- Joins the two half shells of a robot figure's bent arm along their seam and hangs them on the steel inside. Datum: the shoulder's axis, in the seam plane.
- Steel: a 25 mm square stub lies on the axis. From it a 25 mm square tube drops, bends forward with a centre-line radius of 75 mm and runs on level, 296 mm below the axis.
- The half shells are 3 mm ABS. Seen from the side, the arm's inside is about 99 mm wide at the shoulder, 72 above the elbow and 49 near the wrist.
- The shells end 280 mm ahead of the axis; the hand's spigot fills their last 10 mm.
- Pairs of half plates, glued between tube and shell, stand against the part's sides 197 mm down and 245 mm ahead. They take the knocks.
- Load: the shells, about half a kilo.
- Left and right arms; 300 a year.

Two thin shell edges can't be glued end to end, so something flat must lie behind the seam and give both a bonding face. A 6 mm ABS sheet in the seam plane gives each half 3 mm. ABS bonds to the shells, and a router follows their curved inside with 0.2 mm left for adhesive. A laser would melt the edge and give off hydrogen cyanide.

A square hole of 25.4 mm fits the shoulder stub closely, so the rib sets the arm's height at the shoulder. A 6 mm cutter leaves 3 mm corners in it, which clear the stub's 4 mm ones. The hole doesn't set the angle: 0.4 mm of play over the stub's 17 mm flats would let the arm tilt 1.3° either way. The half plates do that, with 0.2 mm a side on the tube. Below the hole, a 30 mm slot follows the tube. Its 2.5 mm a side takes the scatter of the bend.

The slot is open at the wrist, so the rib is one long loop that closes over the shoulder. It stops 260 mm ahead of the axis, short of the hand's spigot. Being flat and symmetrical through its thickness, one piece serves both arms.

CAD program (CadQuery, mm):

```python
"""Arm rib. Backs the seam of the two arm halves and seats them on the shoulder stub.

Drawn flat as the robot's (y, z), backward and up from its origin on the floor: the shoulder's axis is at (15.5, 1274), the seam plane at half the thickness.
"""

import math
from itertools import pairwise
import cadquery as cq

WALL = 3
DRAFT = 2                   # of the forming tools
TRIM = 6                    # a half shell is formed this far past its seam, and trimmed
BOND = 0.2                  # glue line
RIB = 6                     # bulkheads and seam ribs
FRAME_Y = 15.5              # plane of the shoulders
SHOULDER_Z = 1274
FOREARM_Z, ELBOW_R, WRIST_Y = 978, 60, -265
ARM_ROWS = [(-52, 8, 12, 30), (-52, 24, 24, 39), (-42, 43, 40, 44), (-18, 53, 47, 45), (18, 53, 47, 45), (60, 48, 41, 42), (150, 43, 38, 38), (205, 38, 35, 35),
            (240, 41, 39, 38), (283, 44, 40, 39), (325, 37, 38, 38), (400, 33, 37, 37), (480, 30, 34, 34), (565, 26, 31, 31)]
ARM_FULL = 2.8
TUBE = 25
BAR_BOTTOM = SHOULDER_Z - TUBE / 2
ARM_BEND_R = 3 * TUBE


def tan(degrees):
    return math.tan(math.radians(degrees))


def faired(rows):
    """Rows on a smooth curve through the polygon of the given ones; straight runs stay straight."""
    for _ in range(2):
        inner = [tuple(p + f * (q - p) for p, q in zip(a, b)) for a, b in pairwise(rows) for f in (0.25, 0.75)]
        rows = [rows[0], *inner[1:-1], rows[-1]]
    return rows


def superellipse(angle, full):
    c, s = math.cos(angle), math.sin(angle)
    r = (abs(c) ** full + abs(s) ** full) ** (-1 / full)
    return r * c, r * s


def half_skin(rows, full, place, wall):
    """One side of a shell as a solid, lying wall under the outside. At its first row the skin turns over into a cap.

    rows: (way along, half width, depth above the seam). place(way, across, height) puts a point into the drawing.
    """
    steps, lean = 9, tan(DRAFT)
    middle, reach = (rows[0][0] + rows[-1][0]) / 2, (rows[-1][0] - rows[0][0]) / 2

    def spot(row, angle):
        way, half, depth = row
        c, s = superellipse(angle, full)
        height = (depth + TRIM) * s - TRIM
        return cq.Vector(way, (half - lean * height) * c, height)

    wires = []
    for i, row in enumerate(rows):
        before, after, points = rows[max(i - 1, 0)], rows[min(i + 1, len(rows) - 1)], []
        for k in range(steps + 1):
            angle = math.pi / 2 * k / steps
            round_way = spot(row, angle + 0.001) - spot(row, angle - 0.001) if k < steps else cq.Vector(0, -1, 0)
            p = spot(row, angle) - round_way.cross(spot(after, angle) - spot(before, angle)).normalized() * wall
            way, across, height = p.toTuple()
            if i == 0:
                way = row[0] + wall
            elif i == len(rows) - 1:
                way = row[0]
            if k == 0:
                height = -TRIM
            points.append((way - lean * height * (way - middle) / reach, across, height))
        one, other = ([place(w, side * a, h) for w, a, h in points] for side in (1, -1))
        wires.append(cq.Wire.assembleEdges([
            cq.Edge.makeSpline(one + other[-2::-1], parameters=list(range(2 * steps + 1))),
            cq.Edge.makeLine(other[0], one[0]),
        ]))
    return cq.Solid.makeLoft(wires)


UPPER_ARM = SHOULDER_Z - FOREARM_Z - ELBOW_R    # straight length of the upper arm's centre line
ELBOW_Y = FRAME_Y - ELBOW_R


def on_arm(way, across, height):
    """A point of the left arm: down the upper arm, round the elbow, forward along the forearm."""
    turn = min(max((way - UPPER_ARM) / ELBOW_R, 0), math.pi / 2)
    down, forward = min(way, UPPER_ARM), max(way - UPPER_ARM - ELBOW_R * math.pi / 2, 0)
    return cq.Vector(ELBOW_Y + (ELBOW_R + across) * math.cos(turn) - forward, SHOULDER_Z - down - (ELBOW_R + across) * math.sin(turn), height)


def arm_skin(wall=0):
    """Outer half of the left arm with its shoulder cap, its seam in the plane XY."""
    rows = faired([(way, half, outward) for way, half, outward, _ in ARM_ROWS])
    return half_skin(rows, ARM_FULL, on_arm, wall)


def cut_of(skin, height):
    """The outline of a skin at a height above the seam."""
    plane = cq.Face.makePlane(1000, 1000, cq.Vector(0, 1000, height), cq.Vector(0, 0, 1))
    return max(plane.intersect(skin).Faces(), key=lambda f: f.Area())


edge = cut_of(arm_skin(WALL + BOND), RIB / 2)
blank = cq.Workplane(obj=cq.Solid.extrudeLinear(edge, cq.Vector(0, 0, RIB))).translate((0, 0, -RIB / 2))

wrist = cq.Workplane("XY").center(WRIST_Y + 20 - 50, FOREARM_Z).rect(100, 200).extrude(RIB)

half_channel = (TUBE + 5) / 2
channel = (
    cq.Workplane("XY")
    .moveTo(FRAME_Y - half_channel, BAR_BOTTOM + 4)
    .lineTo(FRAME_Y - half_channel, FOREARM_Z + ARM_BEND_R)
    .tangentArcPoint((FRAME_Y - ARM_BEND_R, FOREARM_Z + half_channel), relative=False)
    .lineTo(WRIST_Y, FOREARM_Z + half_channel)
    .lineTo(WRIST_Y, FOREARM_Z - half_channel)
    .lineTo(FRAME_Y - ARM_BEND_R, FOREARM_Z - half_channel)
    .tangentArcPoint((FRAME_Y + half_channel, FOREARM_Z + ARM_BEND_R), relative=False)
    .lineTo(FRAME_Y + half_channel, BAR_BOTTOM + 4)
    .close()
    .extrude(RIB)
)

stub = cq.Workplane("XY").center(FRAME_Y, SHOULDER_Z).rect(TUBE + 2 * BOND, TUBE + 2 * BOND).extrude(RIB)

result = blank.cut(wrist).cut(channel).cut(stub)
```
